A toothed track wheel needs a hub that connects it to its gearmotor and carries it in bearings. All distances are from the belt's middle plane.

The motor's 12 mm shaft, with a 4 × 4 × 20 key lying 28.5 to 48.5 mm inboard, slides in last, through a 23 mm bore. The gearbox ends 53.5 mm inboard. Two 6004 bearings (20 × 42 × 12) are centred 31 mm to each side and are pressed on from the ends. Seals for a 25 mm shaft run from 17.5 to 24.5 mm on both sides. The fixed bearing housings reach in to 17 mm.

The wheel has an 8 mm web on the middle plane, a 52.3 mm bore and four M5 screws on a 66 mm circle, in 9 mm sleeves that stand 1.5 mm out of the web's inboard face.

Peak torque is 25 Nm at 57 rpm. Spray reaches the wheel. 24 a year.

The key settles the material. At 25 Nm it presses with 4,167 N on 16 × 1.5 mm, which is 174 MPa, and over the keyway only about 2 mm of wall is left. 6061 would have little in hand there, so I turn the hub from 7075-T6.

The inner rings turn under a steady belt pull, so they must sit tight: the journals are 20.01 mm. The inboard nose is relieved to 19.8 mm, so the bearing slips over it and is pressed only on its last 12 mm.

The 12 mm bore is 30 mm long and covers the whole key. Beyond it the bore opens to 16 mm, which lets the broach run out. The keyway is 4.05 mm wide, a sliding fit.

A 78 × 9 mm flange takes the wheel, with tapped M5 holes counterbored 9 mm × 1.5 deep: the sleeves seat there and carry the torque. The hub is anodised, with its fits masked.

The model, in FreeCAD:

```python
"""Drive hub."""

import math
import FreeCAD as App
import Part
from FreeCAD import Vector

BEARINGS = {"6004": (20, 27, 42, 12), "6002": (15, 20.4, 32, 9), "608": (8, 12.5, 22, 7)}  # ISO 15: bore, inner ring, outside, width
EDGE = 0.5
TIGHT_METAL = 0.02
WEB_T = 8
PULLEY_BORE = 52
PULLEY_BOLT_R = 33
SLEEVE_D = 9
SLEEVE_SEAT = 1.5
HUB_HALF = 37
HUB_FLANGE_D = 78
HUB_FLANGE_T = 9
SEAL_BORE = 25
HUB_NOSE, KEYED_L, HUB_RELIEF = 51, 30, 16
HUB_LEAD, KEY_PLAY = 19.8, 0.05  # the bearing slips over the hub's nose as far as its seat; the keyway is D10, a sliding fit
OUTPUT_D = 12


def polar(r, angle, about=(0, 0)):
    return (about[0] + r * math.cos(math.radians(angle)), about[1] + r * math.sin(math.radians(angle)))


def bolt_circle(r, count, start=0):
    return [polar(r, start + 360 * k / count) for k in range(count)]


def half_section(*corners):
    """Half the section of a round piece, from corners (radius, z) or (radius, z, chamfer)."""
    points = []
    for before, corner, after in zip(corners[-1:] + corners[:-1], corners, corners[1:] + corners[:1]):
        here = Vector(corner[0], 0, corner[1])
        if corner[2:]:
            for other in (before, after):
                points.append(here + (Vector(other[0], 0, other[1]) - here).normalize() * corner[2])
        else:
            points.append(here)
    return Part.Face(Part.makePolygon(points + points[:1]))


PULLEY_BOLTS = bolt_circle(PULLEY_BOLT_R, 4, 45)
HUB_FLANGE_Z = -WEB_T / 2 - HUB_FLANGE_T
KEY_W = 4
KEYWAY_TO = OUTPUT_D / 2 + 1.8


def make_drive_hub():
    bore, _, _, width = BEARINGS["6004"]
    journal, land, pilot, flange = (bore + TIGHT_METAL / 2) / 2, SEAL_BORE / 2, PULLEY_BORE / 2, HUB_FLANGE_D / 2
    hub = half_section(
        (OUTPUT_D / 2, -HUB_NOSE, EDGE), (HUB_LEAD / 2, -HUB_NOSE, EDGE), (HUB_LEAD / 2, -HUB_HALF - 1), (journal, -HUB_HALF - EDGE),
        (journal, width - HUB_HALF), (land, width - HUB_HALF, 1), (land, HUB_FLANGE_Z),
        (flange, HUB_FLANGE_Z, EDGE), (flange, -WEB_T / 2, EDGE), (pilot, -WEB_T / 2), (pilot, WEB_T / 2, EDGE), (land, WEB_T / 2),
        (land, HUB_HALF - width, 1), (journal, HUB_HALF - width), (journal, HUB_HALF + 1, EDGE), (HUB_RELIEF / 2, HUB_HALF + 1),
        (HUB_RELIEF / 2, KEYED_L - HUB_NOSE), (OUTPUT_D / 2, KEYED_L - HUB_NOSE),
    ).revolve(Vector(0, 0, 0), Vector(0, 0, -1), 360)
    keyway_w = KEY_W + KEY_PLAY
    hub = hub.cut(Part.makeBox(KEYWAY_TO, keyway_w, KEYED_L, Vector(0, -keyway_w / 2, -HUB_NOSE)))
    for x, y in PULLEY_BOLTS:
        hub = hub.cut(Part.makeCylinder(5 / 2, HUB_FLANGE_T, Vector(x, y, HUB_FLANGE_Z)))
        hub = hub.cut(Part.makeCylinder(SLEEVE_D / 2, SLEEVE_SEAT, Vector(x, y, -WEB_T / 2 - SLEEVE_SEAT)))
    return hub


result = make_drive_hub()
Part.show(result)
```
